One beam under a robotic mower's nose carries both steered front wheels. Datum: the lengthwise rocking axis at the kingpins' plane; x forward, z up.

- Rocking: 12 mm pin, held by the nose at x = -31 and 64. The beam turns on it in two collar bushes, pressed into 14 mm bores in its walls. Nose ribs at y = ±62, z = 24.6 must stop it at ±5°.
- A finned plate hangs from the nose, x = -28 to 45, above z = 33. Its fins reach down to z = 8, within x = -14 to 44, y = ±36.
- Kingpins, y = ±195: bearings 37 x 9 at z = 69 and 88, seal 47 x 4 at z = 64.5.
- Gearmotors: output (11.3, ±164), 33 mm from the kingpin; pilot 10 mm, z = 72 to 76; M4 ears at x = -10.7 and 33.3, y = ±145, z = 85.
- Boards: M3 at (24.3, ±180.2), (30.9, ±157.1), z = 113.
- Comb below, against z = -29: M4 at x = -10 and 42, y = ±82. Its plate has 7 mm drain holes at x = 16, y = ±16.5 and ±82.5.
- Pod covers over gearmotors and boards: seam at z = 107, dropping inward of y = ±118 to z = 66 at y = ±97; 2.9 mm screws from below at (-22, ±217), (20, ±220), (-15, ±117) and (43, ±117), into bosses that end at z = 101.
- Wheels sweep 85 mm round the kingpins, below z = 63.
- Wheel load: 120 N up, 100 N sideways at z = -121.
- Cables run inside; hosed outdoors. 20,000 yearly.

Bearings, gears and pivot must keep their places to each other, so I make the whole beam one aluminium die casting and machine only the seats.

It is a U: a trough under the nose, two columns, and a floor over each wheel. The trough is open upward and takes in the fins. Its edge at z = 19 meets the nose ribs at 5°. The columns end at y = 106, clear of the tyres' sweep at 110.

Walls are 4 mm. Weakest is the 9.5 mm throat where column meets floor: 30 N m over 210 mm³ gives 143 MPa, against a yield of about 160, so it needs a load test.

The upper bearing and gearmotor seats are bored in one set-up from above, which fixes the 33 mm. The upper bearing stands 0.3 mm off its shoulder and a spacer parts the inner rings, so the nut doesn't load the balls. The window's sides lean about 3°, as the die shuts along them. The pods' fronts are smooth and their marks are printed on after coating: cast 0.6 mm deep, they would lock the casting in a die that only opens up and down, and the die would need a slide at the front of each pod. Water leaves through four 6 mm holes. Powder coating covers the rest.

CAD program (build123d, mm):

```python
"""Front axle. X runs forward from the rear axle and Z up from the ground: the brief's datum lies at (392, 0, 121)."""

from functools import cache
from math import acos, cos, radians, sin, tan
from build123d import *

WHEELBASE = 392
KINGPIN_Y = 195
ROLL_Z = 121
ROLL_BORE = 14
SKIN = 2.5
CLEAR = {2.9: 3.3, 3.9: 4.4, 4.8: 5.4}
LEAD_IN = 0.5
AXLE_DRAINS = [(408, 16.5), (408, 82.5)]
POD_PLAN = [(353, 231, 16), (421, 231, 22), (451, 128, 120)]
AXLE_REAR, AXLE_FRONT, POD_INNER, COLUMN_Y = 366, 451, 88, 106
AXLE_WALL = 4
AXLE_FOOT, BEAM_TOP, POD_FLOOR, POD_SEAM, POD_TOP = 92, 140, 189.5, 228, 244.5
POD_SCREWS, POD_SEAT = [(370, 217), (412, 220), (377, 117), (435, 117)], 222
POD_LIP = 2.5
NECK_D, NECK_Z = 52, 185
SEAL = (40, 47, 4)
BEARING = (20, 37, 9)
BEARING_Z = (190, 209)
HOUSING_D, HOUSING_TOP, HOUSING_STOCK, BEARING_FLOAT = 44, BEARING_Z[1] + BEARING[2], 0.6, 0.3  # the upper outer ring stands off its shoulder
BEARING_SEAT, SEAL_SEAT = BEARING[1] - 0.02, SEAL[1] - 0.02  # N7 for a 6904 bearing
GEAR_MODULE = 1
GEAR_TEETH = 43
PINION_TEETH = 23
PINION_ANGLE = 20
GEAR_CENTRES = GEAR_MODULE * (GEAR_TEETH + PINION_TEETH) / 2
PINION = (WHEELBASE + GEAR_CENTRES * sin(radians(PINION_ANGLE)), KINGPIN_Y - GEAR_CENTRES * cos(radians(PINION_ANGLE)))
STEER_EARS, STEER_EAR_Z, STEER_PILOT = [(-22, -19), (22, -19)], 206, (10, 193, 197)  # the gearmotor's pilot: diameter, from and to
POD_BOARD_TURN = 16
POD_BOARD_Z = 234
POD_SENSOR = (-12.5, 0)
POD_BOARD_SCREWS = [(4.5, 12), (4.5, -12)]
POD_LAMPS = [(18, 9.5), (18, -9.5)]
POD_BOARDS = [Pos(PINION[0], side * PINION[1], POD_BOARD_Z) * Rot(0, 0, side * POD_BOARD_TURN) * Pos(-POD_SENSOR[0], 0) for side in (1, -1)]
STRIP_PEG, *POD_POSTS = (tuple((POD_BOARDS[0] * Pos(spot)).position)[:2] for spot in POD_LAMPS[:1] + POD_BOARD_SCREWS)
M3_HOLE = (3, 7.5, 2.5, 9)
M4_HOLE = (4, 9.5, 3.3, 11)
COMB_SCREWS = [(382, 82), (434, 82)]
UP = (0, 0, 1)
DOWN = (0, 0, -1)
FORE = (1, 0, 0)
CUT = Mode.SUBTRACT


def slope(angle):
    return tan(radians(angle))


def point(axis, u, v, h):
    return Vector({"z": (u, v, h), "y": (u, h, v), "x": (h, u, v)}[axis])


def both(half):
    """An outline that is symmetric about v = 0."""
    return half + [(u, -v, *r) for u, v, *r in half[::-1] if v]


def across(half):
    """An outline that is symmetric about u = 0."""
    return half + [(-u, v, *r) for u, v, *r in half[::-1] if u]


def pairs(*spots):
    """Each spot on the left and on the right."""
    return [(x, side * y, *rest) for x, y, *rest in spots for side in (1, -1)]


def rect(u0, u1, v0, v1, radius=0):
    return [(u0, v0, radius), (u1, v0, radius), (u1, v1, radius), (u0, v1, radius)]


def moved_corners(outline, inset):
    """For each corner, moved inward by inset: its tip, its radius, and the ways in, out and to its centre."""
    spots = [Vector(c[0], c[1]) for c in outline]
    turn = 1 if sum(a.cross(b).Z for a, b in zip(spots, spots[1:] + spots[:1])) > 0 else -1
    for k, corner in enumerate(outline):
        a, b = (spots[k] - spots[k - 1]).normalized(), (spots[(k + 1) % len(spots)] - spots[k]).normalized()
        inward = Vector(-a.Y - b.Y, a.X + b.X) * turn / (1 + a.dot(b))
        convex = 1 if a.cross(b).Z * turn > 0 else -1
        yield spots[k] + inward * inset, max(corner[2] - convex * inset, 0.4) if corner[2:] and corner[2] else 0, a, b, inward.normalized() * convex


def ring(outline, h, axis="z", inset=0):
    """The outline as a wire of lines and arcs at height h, moved inward by inset."""
    bends = []
    for tip, radius, a, b, to_centre in moved_corners(outline, inset):
        half = acos(a.dot(b)) / 2
        crest = tip + to_centre * radius * (1 / cos(half) - 1)
        bends.append([point(axis, p.X, p.Y, h) for p in ((tip - a * radius * tan(half), crest, tip + b * radius * tan(half)) if radius else (tip,))])
    edges = []
    for bend, after in zip(bends, bends[1:] + bends[:1]):
        edges += [Edge.make_three_point_arc(*bend)] if len(bend) > 1 else []
        edges.append(Edge.make_line(bend[-1], after[0]))
    return Wire(edges)


def prism(outline, start, end, draft=0, axis="z", inset=0):
    """The outline extruded from start to end, narrowing by the draft."""
    way = point(axis, 0, 0, end - start)
    solid = Solid.extrude(Face(ring(outline, start, axis, inset)), way)
    if not draft:
        return solid
    sides = [face for face in solid.faces() if abs(face.normal_at().dot(way.normalized())) < 0.5]
    return solid.draft(sides, Plane(point(axis, 0, 0, start), z_dir=way), draft)


def block(x0, x1, y0, y1, z0, z1, draft=0, radius=0):
    return prism(rect(x0, x1, y0, y1, radius), z0, z1, draft)


def stack(levels, axis="z"):
    """A ruled loft through (outline, height, inset)."""
    return Solid.make_loft([ring(outline, h, axis, inset) for outline, h, inset in levels], ruled=True)


def rod(at, way, length, d, draft=0):
    """A round pin of diameter d at its start, narrowing by the draft (or widening, if that is negative)."""
    plane = Plane(at, z_dir=way)
    return Solid.make_cone(d / 2, d / 2 - length * slope(draft), length, plane) if draft else Solid.make_cylinder(d / 2, length, plane)


def posts(spots, top, root, d, draft=0.6):
    """Upright or hanging bosses, d across at their free end."""
    return [rod((x, y, top), UP if root > top else DOWN, abs(root - top), d, -draft) for x, y, *_ in spots]


def holes(spots, mouth, floor, d, draft=0):
    return [rod((x, y, mouth), UP if floor > mouth else DOWN, abs(floor - mouth), d, draft) for x, y, *_ in spots]


def lead_in(at, way, d):
    """The chamfer at the mouth of a bore."""
    return rod(Vector(at) - Vector(way) * LEAD_IN, way, 3 * LEAD_IN, d + 4 * LEAD_IN, 45)


def tapped_hole(at, way, d, depth, drill, drilled):
    return [rod(at, way, depth, d), rod(at, way, drilled, drill)]


def band(outline, outer, inner, start, end, draft=0):
    """A closed wall between two insets of the outline; it thins by the draft on both sides."""
    return prism(outline, start, end, draft, inset=outer).cut(prism(outline, start, end, -draft, inset=inner))


def clipped(features, body):
    return [solid for feature in features for solid in feature.intersect(body).solids()]


AXLE_PLAN = both([(AXLE_REAR, POD_INNER - 8, 100)] + POD_PLAN)


@cache
def axle_body(inset):
    plan = AXLE_PLAN
    body = prism(plan, POD_SEAM + inset, AXLE_FOOT + inset, 0.7, inset=inset)
    for side in (1, -1):
        room = [(side * (COLUMN_Y - 2), 60), (side * COLUMN_Y, POD_FLOOR, 8), (side * 260, POD_FLOOR), (side * 260, 60)]
        body = body.cut(prism(room, 330, 480, axis="x", inset=-inset))
        if not inset:  # bevel round the foot of the pod
            bevel = stack([(plan, POD_FLOOR - 1, 3.8), (plan, POD_FLOOR + 4, -1)])
            body = body.cut(block(330, 480, side * (COLUMN_Y + 9), side * 260, POD_FLOOR - 1, POD_FLOOR + 4).cut(bevel))
    return body.solid()


def machined(blank, cuts):
    with BuildPart() as piece:
        add(blank)
        add(cuts, mode=CUT)
    return piece.part


STEER_SEATS = pairs(*[(PINION[0] + x, PINION[1] + y) for x, y in STEER_EARS])


def axle_window():
    """The room for the nose and for the pods' covers; its sides lean 3 degrees, as the die's halves shut along them."""
    return prism(across([(POD_INNER - 2, BEAM_TOP, 14), (POD_INNER + 0.5, 187), (97.3, 187), (98.8, 215), (118.3, POD_SEAM), (118.3, 260)]), 330, 480, axis="x")


def axle_casting():
    """One U-shaped casting: the beam under the nose, two columns and the floors of both pods, which drain down the columns."""
    kingpins, towers, floor = pairs((WHEELBASE, KINGPIN_Y)), pairs(*POD_SCREWS), POD_FLOOR + AXLE_WALL
    pilot_d, _, pilot_top = STEER_PILOT
    with BuildPart() as axle:
        add(axle_body(0))
        add(axle_body(AXLE_WALL), mode=CUT)
        add(axle_window(), mode=CUT)
        # The pods' fronts stay smooth, so that the die needs no slides: their marks are printed
        add(posts(kingpins, NECK_Z, POD_FLOOR + 1, NECK_D, 2))
        # Inside: lips, pivot pads, ribs, bearing housings, seats for motors and boards, and screw towers
        lip = band(AXLE_PLAN, SKIN + 0.2, AXLE_WALL, POD_SEAM, POD_SEAM + POD_LIP, 1.5)
        add([lip.intersect(block(330, 480, side * 121, side * 260, POD_SEAM, POD_TOP, 3)).solid() for side in (1, -1)])
        add([block(x, x + 5.5, -13, 13, AXLE_FOOT + 1, BEAM_TOP - 6, 1, 2) for x in (AXLE_REAR + 3, AXLE_FRONT - 8.5)])
        add([block(AXLE_REAR + 3, AXLE_FRONT - 3, y - 1.5, y + 1.5, AXLE_FOOT + 1, AXLE_FOOT + 14, 2) for y in (-50, 50)])
        add(posts(kingpins, HOUSING_TOP + HOUSING_STOCK, floor - 1, HOUSING_D, 1) + posts(towers, POD_SEAT, floor - 1, 10.4, 1.5))
        add(posts(STEER_SEATS, STEER_EAR_Z, floor - 1, 8, 2) + posts(pairs(PINION), pilot_top - 0.3, floor - 1, pilot_d + 6, 3) + posts(pairs(*POD_POSTS), POD_BOARD_Z, floor - 1, 6.4, 1))
        add(clipped(posts(pairs((POD_SCREWS[1][0] + 2, POD_SCREWS[1][1] + 3)), POD_SEAT - 1, floor - 1, 10.8, 1.5), axle_body(2)))  # ties the corner tower to the wall
        add(posts(pairs(*COMB_SCREWS), AXLE_FOOT + 14, AXLE_FOOT + 1, 8, 2))
        add(holes(kingpins, NECK_Z, POD_FLOOR - 0.5, SEAL[1] - 1.4, 2) + holes(kingpins, NECK_Z, POD_SEAM, BEARING[1] - 2, 2) + holes(pairs(PINION), pilot_top, floor, pilot_d - 1.2, 2), mode=CUT)
        add(holes(towers, POD_SEAT - SKIN, POD_FLOOR - 1, 6.4, -1.5) + holes(towers, POD_SEAT, POD_SEAT - SKIN, CLEAR[2.9], -2), mode=CUT)
        add(holes(pairs(*AXLE_DRAINS), AXLE_FOOT, AXLE_FOOT + AXLE_WALL, 6, -3), mode=CUT)
    return axle.part


AXLE_THREADS = [(STEER_SEATS, STEER_EAR_Z, DOWN, M4_HOLE), (pairs(*POD_POSTS), POD_BOARD_Z, DOWN, M3_HOLE), (pairs(*COMB_SCREWS), AXLE_FOOT, UP, M4_HOLE)]
UPPER_SEATS = [(pairs((WHEELBASE, KINGPIN_Y)), HOUSING_TOP, BEARING_Z[1] - BEARING_FLOAT, BEARING_SEAT), (pairs(PINION), STEER_PILOT[2] - 0.3, STEER_PILOT[1] - 0.3, STEER_PILOT[0])]
LOWER_SEATS = [(pairs((WHEELBASE, KINGPIN_Y)), NECK_Z, POD_FLOOR, SEAL_SEAT), (pairs((WHEELBASE, KINGPIN_Y)), POD_FLOOR, BEARING_Z[0] + BEARING[2], BEARING_SEAT)]

cuts = holes(pairs((WHEELBASE, KINGPIN_Y)), HOUSING_TOP, POD_SEAM, HOUSING_D + 1) + [rod((330, 0, ROLL_Z), FORE, 150, ROLL_BORE)]
for spots, mouth, floor, d in UPPER_SEATS + LOWER_SEATS:
    cuts += holes(spots, mouth, floor, d) + [lead_in((x, y, mouth), UP if floor > mouth else DOWN, d) for x, y in spots]
cuts += [cut for spots, z, way, sizes in AXLE_THREADS for x, y in spots for cut in tapped_hole((x, y, z), way, *sizes)]

result = machined(axle_casting(), cuts)
```
